- Body of a hot-swap carrier for a 2.5-inch drive: it joins the front to two side guides.
- Datum: x rearward from the shield's front face, y left of centre, z up from the bay floor.
- Bay: 75.4 wide, 17.5 high.
- Steel rails: outer faces at y = ±35.45. They need carrying, and openings for springs at x 18 to 36 and 62 to 80, z 3.4 to 5.8. Rear hooks start at x = 103 (left, z 8.5 to 11.5) and 102.5 (right, z 2.6 to 3.8). The right rail also has a front lug, x 2.8 to 5, bent outward from z = 7.7.
- Drive: top at z = 16; screw heads 5.5 x 1.2 at x = 12.5 and 89.1, z = 4, fitted from outside.
- Bezel: back face at x = -4.5, with a 0.1 ground plate between it and the frame; its 4 mm screw bosses reach in to x = -2. M2 screws at y = 24.2, z = 8.1 and y = -24.2, z = 5.5.
- Shield: four 1.45 holes at y = -25, -15, 4.5 and 24, z = 13.6; drag 25 N rearward.
- Lever: pivot (-9, 30), heel 7.2 high at z = 8.1; stops here at 63° with 1.4 N·m.
- Circuit, fitted as one unit: lamp board 22 x 12.6 x 0.8 in the crossmember, y = -27.2 to -5.2, back at x = -1.2, behind a light guide at y = -9; flex 4.8 wide round the right front corner, z 8.8 to 13.6; contact board 5.5 x 12.6 for the right guide's rear end, passed through the crossmember.
- Air passes front to rear. Plastics V-0.
- 200,000 a year.

The sides have only 2.05 mm between rail and outer face, and they must slide on steel without adding much mass. I mould the frame in V-0 PC-ABS as one U, 75 across, so no joint lies between guides and crossmember.

The slides reach z = 16.1, just over the drive's lid, with a 0.4 guide pad on top of each and tapered rear noses to find the bay. Side cores form the spring windows, the 5.8 holes for the screw heads and the hook openings. Each hook grips a ledge 1 mm thick and lies sunk below the outer face. Two low pegs a side carry each rail.

The crossmember is 4.4 deep and nearly half open for air. Its ribs leave places for the screws and four 1.2 studs, which are heat-staked into 2.4 heads over the shield. They take the rearward drag close to the shield's top edge.

At the left front corner a notch 8 high admits the lever's heel. Its slanted floor matches the heel's back at 63°, so the stop is a face and not a corner.

The model, in FreeCAD:

```python
"""Frame."""

import math

import FreeCAD as App
import Part
from FreeCAD import Vector

DRIVE_WIDTH = 69.85
DRIVE_HEIGHT = 15
DRIVE_PLAY = 0.25
HOLE_PITCH = 76.6
HOLE_RISE = 3
SHELF_Z, FRONT_HOLE_X = 1, 12.5
HOLE_Z = SHELF_Z + HOLE_RISE
DRIVE_HOLES = [(FRONT_HOLE_X, HOLE_Z), (FRONT_HOLE_X + HOLE_PITCH, HOLE_Z)]
STEEL, STEEL_R = 0.4, 0.4  # rail strip and its inside bend radius
FOIL = 0.1
BOARD, WALL, DRAFT, CORNER = 0.8, 1.2, 0.5, 0.5
HEIGHT = SHELF_Z + DRIVE_HEIGHT  # the slides stand just over the drive's lid
BOTTOM = FOIL
TOP, MID = BOTTOM + HEIGHT, BOTTOM + HEIGHT / 2
RAIL_Y, RAIL_TOP, RAIL_FRONT = (DRIVE_WIDTH + DRIVE_PLAY) / 2, 8.5, 2.8
SHELF_END = 106
LEAF_XS, LEAF_Z, LEAF_W, LEAF_GAP, LEAF_WINDOW = (18, 62.5), 4.6, 2.4, 0.6, 20.5
PEG_XS, PEG_Z, PEG_L, PEG_H, PEG_PLAY = (47.3, 93.6), 4.2, 4, 3.4, 0.3
FINGER_TOP = 11.5
FINGER_END = 103
HOOK_LEG = 1.3
LEDGE = 1
HOOK_PLAY = 0.2
LUG_Z = RAIL_TOP - STEEL - STEEL_R
LANCE_X = 102.5
LANCE_Z = 3.2
SLIDE_IN, SLIDE_OUT = RAIL_Y + STEEL, 37.5
SLIDE_FRONT, LEFT_END, RIGHT_END = -2.2, 109, 111
NOSE_L, NOSE_LEAD = 4, 0.8  # lead-in at each slide's end, in width and height
SEAM_X, CROSS_Y, GUSSET = -4.5, 34.3, 2
CROSS_X = SEAM_X + FOIL
PAD_X, PAD_RISE = (17, 34), 0.4  # guide pad on top of each slide
BOW_X, BOW_RISE, BOW_TOP, SLIDE_BOTTOM = (16, 35), 0.8, 1.9, 0.3  # bowed strip under the front spring
HEAD_HOLE = 5.8  # the drive's four M3 x 3 screws, fitted with it, suit its side threads of 3 deep and have wafer heads of 5.5 x 1.2: they bear on the rails' bare side and earth the drive
WINDOW_END, WINDOW_Z = 6.5, (LUG_Z, 14.4)
UPPER_SLOT, REAR_SLOT_L, REAR_SLOT_H, LEDGE_L = (101.5, 13.2), 6.5, 1.8, 2.2
LEFT_HOOK_HOLE = (FINGER_END, FINGER_END + 3, (RAIL_TOP - 1, FINGER_TOP + 0.3))
RIGHT_HOOK_HOLE = (LANCE_X, LANCE_X - LEDGE_L + REAR_SLOT_L, (LANCE_Z - REAR_SLOT_H / 2, LANCE_Z + REAR_SLOT_H / 2))
EDGE = 0.6  # chamfer inside the spring strip's bends
SCREW_Y = 24.2
SCREW_D = 2
SCREW_HOLE = SCREW_D + 0.4
SCREW_Z = {1: MID, -1: 5.5}  # the left one in line with the cam, the right one under the flex circuit
SCREWS = [(side * SCREW_Y, z) for side, z in SCREW_Z.items()]
VENT_YS, VENT_W, VENT_H = (-9, 0, 9, 18), 8, 13  # the light guide stands in the first
END_VENT_Y = (-33.1, -26.8)
RIB_YS = [(a + b) / 2 for a, b in zip(VENT_YS, VENT_YS[1:])]
PIVOT, SWING = (-9, 30), 63
HUB_R = 3.1
FORK_H = 7.2
CAM_PRONG = (-1.6, 12.7)
CAM_BACK = [(0.7, CAM_PRONG[1]), (HUB_R, 4.5)]
NOTCH_Y, NOTCH_H = 27.4, FORK_H + 0.8  # room for the cam's swing, through the left front corner
LAMP_X = -WALL - BOARD
LENS_Y = VENT_YS[0]
STUD_D = 1.2
STUD_HEAD = 2.4
STUD_HEAD_H = 0.5
STUD_Y = RIB_YS[1]
STUD_Z = 13.6
STUDS = [(y, STUD_Z) for y in (-25, -15, STUD_Y, 24)]


def span(u0, u1, v0, v1, r=CORNER):
    """A rounded rectangle between its edges: its corners, each with its radius."""
    return [(u0, v0, r), (u1, v0, r), (u1, v1, r), (u0, v1, r)]


def loop(corners):
    """A closed wire through the corners, each a single point or the three points of an arc."""
    edges = []
    for i, corner in enumerate(corners):
        edges.append(Part.makeLine(corners[i - 1][-1], corner[0]))
        if len(corner) > 1:
            edges.append(Part.Arc(*corner).toShape())
    return Part.Wire(edges)


def drafted(plane, outline, depth, draft=DRAFT):
    """The outline drawn out from the plane, narrowing by the draft.

    The outline runs counterclockwise; a corner whose radius is None stays sharp.
    """
    inset = abs(depth) * math.tan(math.radians(draft))
    rise = Vector(0, 0, depth)
    points = [Vector(u, v, 0) for u, v, r in outline]
    starts, ends, faces = [], [], []
    for i, (u, v, r) in enumerate(outline):
        corner = points[i]
        a = (corner - points[i - 1]).normalize()
        b = (points[(i + 1) % len(points)] - corner).normalize()
        m, n = Vector(-a.y, a.x, 0), Vector(-b.y, b.x, 0)  # into the outline
        miter = (m + n) * (1 / (1 + m.dot(n)))
        if r is None:
            starts.append([corner])
            ends.append([corner + miter * inset + rise])
            continue
        way = 1 if a.cross(b).z > 0 else -1
        centre = corner + miter * (way * r)
        normals = (m, (m + n).normalize(), n)
        start = [centre - k * (way * r) for k in normals]
        end = [p + k * inset + rise for p, k in zip(start, normals)]
        side = Part.makeLine(start[0], end[0])
        faces.append(side.revolve(centre, Vector(0, 0, way), math.degrees(m.getAngle(n))))
        starts.append(start if r else [corner])
        ends.append(end)
    for i in range(len(outline)):
        a, b, c, d = starts[i - 1][-1], starts[i][0], ends[i][0], ends[i - 1][-1]
        faces.append(Part.Face(Part.makePolygon([a, b, c, d, a])))
    faces += [Part.Face(loop(starts)), Part.Face(loop(ends))]
    solid = Part.makeSolid(Part.makeShell(faces))
    solid.Placement = plane
    return solid


def turned(point, angle, about):
    """Where a point of the lever or button lies once it has turned about its pin."""
    c, s = math.cos(math.radians(angle)), math.sin(math.radians(angle))
    return about[0] + point[0] * c - point[1] * s, about[1] + point[0] * s + point[1] * c


def side_plane(y):
    """x and z at that y; it faces -y."""
    return App.Placement(Vector(0, y, 0), App.Rotation(Vector(1, 0, 0), 90))


def slide_openings(side):
    """All that the side core forms in the left (1) or right (-1) slide."""
    outside = SLIDE_OUT + 0.1
    plane, depth = side_plane(side * outside), outside - SLIDE_IN
    hook_x, hook_end, hook_z = LEFT_HOOK_HOLE if side > 0 else RIGHT_HOOK_HOLE
    cores = []
    for x in LEAF_XS:
        leaf = span(x - 1, x + LEAF_WINDOW - 1.5, BOW_TOP, LEAF_Z + LEAF_W / 2 + LEAF_GAP)
        cores.append(drafted(plane, leaf, side * depth, 0))
    hook = drafted(plane, span(hook_x - HOOK_PLAY, hook_end, *hook_z), side * depth, 0)
    if side < 0:
        x, z = UPPER_SLOT
        slot = span(x - REAR_SLOT_L / 2, x + REAR_SLOT_L / 2, z - REAR_SLOT_H / 2, z + REAR_SLOT_H / 2)
        cores.append(drafted(plane, slot, side * depth, 0))
    for x, z in DRIVE_HOLES:
        cores.append(Part.makeCylinder(HEAD_HOLE / 2, depth, Vector(x, side * outside, z), Vector(0, -side, 0)))

    # the hook lies sunk on its ledge
    ledge = drafted(plane, span(hook_x - LEDGE_L, hook_end, *hook_z), side * (depth - LEDGE), 0)
    cores.append(hook.fuse(ledge).removeSplitter())

    if side > 0:  # the cam swings into the corner and stops on its slanted face
        corner = span(SEAM_X - 1, RAIL_FRONT, MID - NOTCH_H / 2, MID + NOTCH_H / 2, 0.2)
        tip, root = (turned(p, -SWING, PIVOT) for p in CAM_BACK)

        def on_stop(x):
            return x, root[1] + (x - root[0]) * (tip[1] - root[1]) / (tip[0] - root[0])

        swing = [on_stop(SEAM_X), on_stop(-EDGE), (RAIL_FRONT, on_stop(-EDGE)[1]), (RAIL_FRONT, outside), (SEAM_X, outside)]
        swing = Part.makePolygon([Vector(x, y, 0) for x, y in swing + swing[:1]])
        swing = Part.Face(swing).extrude(Vector(0, 0, TOP))
        cores.append(drafted(plane, corner, outside - NOTCH_Y).common(swing))
        return cores

    # window for the flex circuit
    window = span(SEAM_X - 1, WINDOW_END, *WINDOW_Z)
    cores.append(drafted(plane, window, side * (outside + END_VENT_Y[0] + CORNER)))
    return cores


def cross_openings():
    """All that the front core forms in the crossmember."""
    front = App.Placement(Vector(SEAM_X, 0, 0), App.Rotation(Vector(1, 1, 1), 120))  # y and z, facing +x
    low, high = MID - VENT_H / 2, MID + VENT_H / 2
    # lamp board, between the end vent and the light guide's
    lamp = span(sum(END_VENT_Y) / 2, LENS_Y, low, high, None)
    # the bezel's left boss
    boss = [(VENT_YS[-1], low, None), (NOTCH_Y, low, CORNER), (NOTCH_Y, high, CORNER), (VENT_YS[-1], high, None)]
    # the contact board goes in through the end vent
    end_vent = span(*END_VENT_Y, low, high)
    # the rib widens under its stud
    rib_0, rib_1, rib_z = STUD_Y - STUD_HEAD / 2, STUD_Y + STUD_HEAD / 2, STUD_Z - STUD_HEAD / 2
    y0, y1 = VENT_YS[0] - VENT_W / 2, VENT_YS[1] + VENT_W / 2
    right_vent = [(y0, low, CORNER), (y1, low, CORNER), (y1, rib_z, None),
                  (rib_0, rib_z, CORNER), (rib_0, high, None), (y0, high, CORNER)]
    y0, y1 = VENT_YS[2] - VENT_W / 2, VENT_YS[3] + VENT_W / 2
    left_vent = [(y0, low, CORNER), (y1, low, CORNER), (y1, high, CORNER),
                 (rib_1, high, None), (rib_1, rib_z, CORNER), (y0, rib_z, None)]
    vents = [drafted(front, vent, 1 - SEAM_X) for vent in (end_vent, right_vent, left_vent)]
    cores = drafted(front, lamp, LAMP_X + BOARD - SEAM_X).multiFuse(
        [drafted(front, boss, LAMP_X - SEAM_X)] + vents
    )
    cores = [cores.removeSplitter()]
    end_r = SCREW_HOLE / 2 + SEAM_X * math.tan(math.radians(DRAFT))
    for y, z in SCREWS:
        cores.append(Part.makeCone(SCREW_HOLE / 2, end_r, -SEAM_X, Vector(SEAM_X, y, z), Vector(1, 0, 0)))
    return cores


def half(s, end, inner):
    """Outline of one slide and its half of the crossmember."""
    return [(CROSS_X, s * CROSS_Y, None), (SLIDE_FRONT, s * CROSS_Y, inner), (SLIDE_FRONT, s * SLIDE_OUT, None),
            (end - NOSE_L, s * SLIDE_OUT, None), (end, s * (SLIDE_OUT - NOSE_LEAD), None), (end, s * SLIDE_IN, None),
            (GUSSET, s * SLIDE_IN, inner), (0, s * (SLIDE_IN - GUSSET), inner)]


staked = True

base = App.Placement(Vector(0, 0, HOLE_Z), App.Rotation())
# the inner corners grow round upwards and stay sharp downwards
upper, lower = (
    drafted(base, half(-1, RIGHT_END, inner) + half(1, LEFT_END, inner)[::-1], depth)
    for inner, depth in ((0, TOP), (None, -TOP))
)
frame = upper.fuse(lower)


def on_side(points, y):
    """Points given by x and z, at that y."""
    return [Vector(x, y, z) for x, z in points]


side_y = -(SLIDE_OUT + 1)
under = [
    (PAD_X[0], TOP),
    (SEAM_X, TOP),
    (SEAM_X, BOTTOM),
    (GUSSET, BOTTOM),
    (GUSSET + 2, SLIDE_BOTTOM),
    (BOW_X[0] - 1.5, SLIDE_BOTTOM),
    (BOW_X[0], BOW_RISE),
]
bow = [(BOW_X[0], BOW_RISE), (sum(BOW_X) / 2, BOTTOM), (BOW_X[1], BOW_RISE)]
over = [
    (BOW_X[1], BOW_RISE),
    (BOW_X[1] + 1.5, SLIDE_BOTTOM),
    (SHELF_END, SLIDE_BOTTOM),
    (RIGHT_END + 1, SLIDE_BOTTOM + NOSE_LEAD),
    (RIGHT_END + 1, TOP - NOSE_LEAD),
    (SHELF_END - 2, TOP),
    (PAD_X[1], TOP),
]
pad = [(PAD_X[1], TOP), (sum(PAD_X) / 2, TOP + PAD_RISE), (PAD_X[0], TOP)]
profile = Part.Wire([
    Part.makePolygon(on_side(under, side_y)),
    Part.Arc(*on_side(bow, side_y)).toShape(),
    Part.makePolygon(on_side(over, side_y)),
    Part.Arc(*on_side(pad, side_y)).toShape(),
])
frame = frame.common(Part.Face(profile).extrude(Vector(0, 2 * (SLIDE_OUT + 1), 0)))

# nose
nose = [
    e for e in frame.Edges
    if all(v.Y > 0 and v.X > LEFT_END - 0.3 and abs(v.Z - HOLE_Z) > 1 for v in e.Vertexes) and e.Length < 2.5
]
frame = frame.makeFillet(2, nose)

chamfer = [(-EDGE, BOTTOM), (0, BOTTOM), (0, BOTTOM + EDGE), (-EDGE, BOTTOM)]
chamfer = Part.Face(Part.makePolygon(on_side(chamfer, GUSSET - SLIDE_IN)))
frame = frame.cut(chamfer.extrude(Vector(0, 2 * (SLIDE_IN - GUSSET), 0)))

for side, travel in ((1, HOOK_LEG), (-1, 0)):
    pegs = []  # pegs that carry the rail
    length, height = PEG_L - travel - 2 * PEG_PLAY, PEG_H - PEG_PLAY
    for x in PEG_XS:
        middle = x + travel / 2
        peg = span(middle - length / 2, middle + length / 2, PEG_Z - height / 2, PEG_Z + height / 2)
        pegs.append(drafted(side_plane(side * (SLIDE_IN + 0.1)), peg, side * STEEL, 0))
    frame = frame.fuse(pegs).cut(slide_openings(side))

frame = frame.cut(cross_openings())

head = STUD_HEAD if staked else STUD_D  # as moulded, a stud is as much longer as its head takes
frame = frame.fuse(
    [Part.makeCylinder(STUD_D / 2, WALL, Vector(FOIL - WALL, y, z), Vector(1, 0, 0)) for y, z in STUDS]
)
frame = frame.fuse(
    [
        Part.makeCylinder(head / 2, STUD_HEAD_H * (STUD_HEAD / head) ** 2, Vector(FOIL, y, z), Vector(1, 0, 0))
        for y, z in STUDS
    ]
)

result = frame
Part.show(result)
```
